50,000 times a year, a 5.5 mm signal lead has to be anchored and sealed on the rear cover of a servo motor, firmly enough that the 2 kg motor can hang from it. The place is a flat cast pad about 23 mm wide, with its front corners rounded to 9 mm, which reaches about 15 mm forward and 7 mm back from a 6.5 mm hole; M2.5 threads for screws with 5 mm washers lie 7.8 mm to each side of that hole, which takes the lead's five thin cores. The lead runs forward, parallel to the pad, with a hexagon ring 6.5 mm across flats and 4 mm long crimped on its jacket, and a rubber seal, 1.25 mm thick and 1.4 mm wide, with a bush round the lead, goes under the part. It may stand 20 mm high at most and gets as warm as 100 °C.

With the screws only 15.6 mm apart, the shape is a matter of fitting things past each other. The hood is waisted to 10.2 mm between the screws, which clears their washers by 0.2 mm. It widens in front of them, where the crimped ring needs a pocket 6.65 mm wide. The nose then narrows again and stays on the pad's rounded front.

The ring is held between a 1 mm wall and a rib. With the motor hanging from the lead, 20 N on about 18 mm² of wall is 1.1 MPa in shear, little for PBT-GF30 even when warm.

The lead's axis lies 4.1 mm above the pad, and the whole cap is 9.2 mm high. Ears 3.1 mm thick carry the screws. The foot seats on the pad, so its 1.0 mm rebate squeezes the seal by 20%, and an arch of 3.7 mm radius closes the bush on the lead. All hollows open downward with draft, so the mould needs no slide.

The part in CadQuery (millimetres):

```python
"""Encoder cap."""

from math import radians, sqrt, tan
import cadquery as cq

M25_HOLE = 2.8
SEAL_WIDE = 1.4
SEAL_REBATE = 1
ANCHOR_WALL, CRIMP_LONG, CRIMP_PLAY = 1, 4, 0.15  # a ring, crimped six-sided on the jacket, lies in a pocket that stops pull, push and twist
CRIMP_OVER, CRIMP_BITE = 1, 0.7  # its outside and its bore, across flats, over and under the cable's diameter
CAP_DRAFT, ARCH_DRAFT = 1.5, 3.2
SIGNAL_SCREW_X = 7.8
SIGNAL_CABLE = 5.5
SIGNAL_FOOT = [(5.6, -12, 1), (10.8, -4.2, 1), (10.8, 2.8, 2), (8.7, 6.5, 1)]
SIGNAL_HOOD = [SIGNAL_FOOT[0], (8.8, -7.2, 0.8), (5.1, -2, 2.5), (5.1, 2.9, 2.2), (8.5, 2.9, 0.7), (8.5, 6.3, 0.8)]
SIGNAL_ROOM = [(4.4, -8.3, 0.6), (5.6, -6.8, 0.6), (3.6, -3.4, 2), (3.6, 4, 0.6)]
SIGNAL_EAR, SIGNAL_HIGH = 3.1, 9.2
SIGNAL_CEILING = SIGNAL_HIGH - 1.3
SIGNAL_BUSH = (3.7, 4.1, -11.9)


def both_sides(half):
    """An outline that is symmetric about Y, from the corners (x, y, radius) of its right half."""
    corners = [*half, *[(-x, y, r) for x, y, r in reversed(half)]]
    face = cq.Face.makeFromWires(cq.Wire.makePolygon([cq.Vector(x, y, 0) for x, y, _ in corners], close=True))
    for x, y, r in corners:
        corner = min(face.Vertices(), key=lambda v: (v.Center() - cq.Vector(x, y, 0)).Length)
        face = face.fillet2D(r, [corner])
    return face.outerWire()


def prism(outline, high):
    """An outline raised from the foot, with draft."""
    return cq.Workplane("XY").add(outline).toPending().extrude(high, taper=CAP_DRAFT)


def arch(r, high, front, back):
    """The room of a cable bush along Y: round on top, open to the foot, and with draft at its back."""
    foot = r + high * tan(radians(ARCH_DRAFT))
    lean = tan(radians(CAP_DRAFT))
    top = high + r + 1
    side = (
        cq.Workplane("YZ")
        .polyline([(front - 1, -1), (back + lean, -1), (back - top * lean, top), (front - 1, top)])
        .close()
        .extrude(foot + 1, both=True)
    )
    return (
        cq.Workplane("XZ", origin=(0, front, 0))
        .moveTo(-foot, 0)
        .lineTo(foot, 0)
        .lineTo(r, high)
        .threePointArc((0, high + r), (-r, high))
        .close()
        .extrude(-(back - front + 1))
        .intersect(side)
    )


def crimp_pocket(cable, high, front):
    """The room of a crimp ring: upright at its flats, with a roof over its upper corner."""
    flats, long = cable + CRIMP_OVER + CRIMP_PLAY, CRIMP_LONG + 2 * CRIMP_PLAY
    roof = high + flats / sqrt(3)
    gable = (
        cq.Workplane("XZ", origin=(0, front - 1, 0))
        .polyline([(-flats, -1), (flats, -1), (flats, high), (0, roof), (-flats, high)])
        .close()
        .extrude(-(long + 2))
    )
    return (
        cq.Workplane("XY", origin=(0, front + long / 2, 0))
        .rect(flats + 0.1, long)
        .extrude(roof + 1, taper=0.6)
        .intersect(gable)
    )


def cap_room(room, ceiling, bush, cable):
    """The room for the cores, the crimp ring's pocket, a notch in the rib between the two, and the rebate for the seal."""
    front, high = room[0][1], bush[1]
    rib = front + CRIMP_LONG + 2 * CRIMP_PLAY
    lean = tan(radians(CAP_DRAFT))
    start, end, top = rib + ANCHOR_WALL, room[-1][1] + 1, ceiling + 1
    behind_rib = (
        cq.Workplane("YZ")
        .polyline([(start - lean, -1), (end, -1), (end, top), (start + top * lean, top)])
        .close()
        .extrude(20, both=True)
    )
    return (
        prism(both_sides(room), ceiling)
        .faces(">Z")
        .edges()
        .fillet(0.35)
        .intersect(behind_rib)
        .union(crimp_pocket(cable, high, front))
        .union(arch((cable - CRIMP_BITE) / 2, high, rib - 1, rib + ANCHOR_WALL + 1))
        .union(prism(both_sides(room).offset2D(SEAL_WIDE + 0.1)[0], SEAL_REBATE))
    )


def hollow_cap(hood, foot, room, ear, ceiling, screw_x, bush, cable):
    """Gives a hood its foot, its room, the arch for the bush, the notch for the cable in the anchor wall, and the screw holes."""
    arch_r, cable_high, front = bush
    wall = room[0][1]
    screws = cq.Workplane("XY").pushPoints([(screw_x, 0), (-screw_x, 0)]).circle(M25_HOLE / 2).extrude(ear)
    return (
        prism(both_sides(foot), ear)
        .faces(">Z")
        .edges()
        .fillet(0.3)
        .union(hood)
        .cut(cap_room(room, ceiling, bush, cable))
        .cut(arch(arch_r, cable_high, front - 1, wall - ANCHOR_WALL))
        .cut(arch(cable / 2 + 0.1, cable_high, front, wall + 1))
        .cut(screws)
    )


hood = prism(both_sides(SIGNAL_HOOD), SIGNAL_HIGH).faces(">Z").edges().chamfer(0.3)

result = hollow_cap(hood, SIGNAL_FOOT, SIGNAL_ROOM, SIGNAL_EAR, SIGNAL_CEILING, SIGNAL_SCREW_X, SIGNAL_BUSH, SIGNAL_CABLE)
```
